Below the bench, a plumber screws a flexible hose to each rigid water tube of a mixer tap. Design the joint piece between the two. Heights are from its lower face.

- Hose end, entering from below: M10 × 1 male thread, 6 mm long, then a 7.9 mm tip up to 17 mm. Two O-rings of 1.5 mm cord sit at 11.5 and 14.7 mm in grooves with a 5.5 mm root.
- Tube above: stainless, 8 mm outside, 6 mm bore; permanent, watertight joint.
- Two of these pieces, at different heights, must pass a 27 mm bore. Their axes lie 12 mm apart, on a line 2 mm off the bore's centre.
- Length at most 30 mm.
- It must be held with a spanner while the hose is tightened, so that the tube is not twisted.
- 35 bar, 70 °C.
- 40,000 a year, two in each tap.

The 27 mm passage sets the width. Hexagon bar 12 mm across flats, with flats facing each other, puts the farthest corner 13.2 mm from the bore's centre, inside its 13.5 mm radius. The bar's own flats take the spanner. I choose 304, which brazes to the tube and resists water.

Thread and seal bore are cut in one chucking, so they are concentric. The thread is 7.5 mm deep. Above it, a taper from 9 to 8 mm leads the O-rings into an 8 mm bore, where they are squeezed by 17% (1.5 mm cord in a 1.25 mm gap).

Beside the thread only 1 mm of wall is left at the flats. That is thin, but the O-rings seal above it, so it stays dry.

The upper end has an 8.1 mm socket, 6 mm deep, with a countersink for a ring of braze wire. Total length is 26 mm.

The model, in CadQuery:

```python
"""Tail coupling."""

from math import cos, radians, tan
import cadquery as cq

PLAY = 0.1  # on the diameter of brazed and slip fits
POINT = 140  # drill point
FINE = 1
FILLER_SINK = 1
TAIL_D = 8
TAIL_WALL = 1
TAIL_BORE = TAIL_D - 2 * TAIL_WALL
TAIL_SOCKET = TAIL_D + PLAY
COUPLING_AF, COUPLING_L, COUPLING_LAP = 12, 26, 6  # both couplings pass through the 27 mm bore
HOSE_M, HOSE_TAP, HOSE_DRILL, GLAND_D, GLAND_DEPTH = 10, 7.5, 9, 8, 18
GLAND_LEAD = 0.9  # 30 deg lead-in for the O-rings


def point(d):
    """Length of a drill's point."""
    return d / 2 / tan(radians(POINT / 2))


def drilled(d, depth):
    """The room that a drill leaves, from z = 0 down."""
    return (
        cq.Workplane("XZ")
        .polyline([(0, 0), (0, -depth - point(d)), (d / 2, -depth), (d / 2, 0)])
        .close()
        .revolve(360, (0, 0), (0, 1))
    )


def tail_socket(depth):
    """The room for a tail's end and its ring of braze wire, from z = 0 down."""
    r = TAIL_SOCKET / 2
    sink = (
        cq.Workplane("XZ")
        .polyline([(0, 0), (0, -FILLER_SINK), (r, -FILLER_SINK), (r + FILLER_SINK, 0)])
        .close()
        .revolve(360, (0, 0), (0, 1))
    )
    return drilled(TAIL_SOCKET, depth).union(sink)


hose_socket = (
    cq.Workplane("XZ")
    .polyline([
        (0, 0),
        (HOSE_M / 2, 0),
        (HOSE_M / 2, HOSE_TAP),
        ((HOSE_M - FINE) / 2, HOSE_TAP),
        ((HOSE_M - FINE) / 2, HOSE_DRILL),
        (GLAND_D / 2, HOSE_DRILL + GLAND_LEAD),
        (GLAND_D / 2, GLAND_DEPTH),
        (0, GLAND_DEPTH),
    ])
    .close()
    .revolve(360, (0, 0), (0, 1))
)

coupling = (
    cq.Workplane("XY")
    .polygon(6, COUPLING_AF / cos(radians(30)))
    .circle(TAIL_BORE / 2)
    .extrude(COUPLING_L)
    .cut(hose_socket)
    .cut(tail_socket(COUPLING_LAP).translate((0, 0, COUPLING_L)))
)

result = coupling
```
